The hub of a spraying drone has two flat plates, 50 mm apart and 2 mm thick. Each arm, a 35 mm tube, lies midway between them in two clamps. This part stands beside the tube and makes the two plates work as one box.

- The clamps' centres are 84 mm apart along the arm, and each is 9 mm thick, which leaves 75 mm between them.
- Each plate has a slot 40.2 x 2.2 mm, midway between the clamps and 22.5 mm to the side of the arm's axis.
- At full thrust the clamps load the plates in opposite directions with about 0.9 kN between them; two of these parts share it.
- The clamp bolts pull the plates together. That pull must grip the tube and not end in this part.
- Spray mist and vibration; low mass matters.
- 2,400 a year.

The load is shear in one plane, so a flat piece is enough. I laser-cut it from 2 mm 6061, which enters the 2.2 mm slots with room for adhesive.

The body is 54 mm long and fits between the clamps. It is 49.6 mm high, 0.4 mm short of the gap, so the bolts close the clamps on the tube before the plates can touch it. Tabs 40 mm wide pass through both plates and end flush, 54 mm overall. They are bonded with the clamps drawn tight.

A 24 mm hole in the middle saves 2.4 g. The section beside it is (49.6 - 24) x 2 = 51 mm². With 450 N on each web the mean shear stress is 9 MPa, so the hole costs nothing that matters. The piece is the same either way round, so it can't be fitted wrongly.

The part in CadQuery (millimetres):

```python
"""Shear web. Stands between an arm's two clamps, so that the plates carry the rotor's moment as a box. Its tabs are bonded in both plates with the clamps drawn tight."""

import cadquery as cq

HUB_GAP, PLATE_T = 50, 2
WEB_LENGTH = 54
WEB_TAB = 40
WEB_SHORT = 0.4
WEB_HOLE = 24

web = cq.Workplane("XY").rect(WEB_LENGTH, HUB_GAP - WEB_SHORT).extrude(PLATE_T)
tabs = cq.Workplane("XY").rect(WEB_TAB, HUB_GAP + 2 * PLATE_T).extrude(PLATE_T)
hole = cq.Workplane("XY").circle(WEB_HOLE / 2).extrude(PLATE_T)

result = web.union(tabs).cut(hole)
```
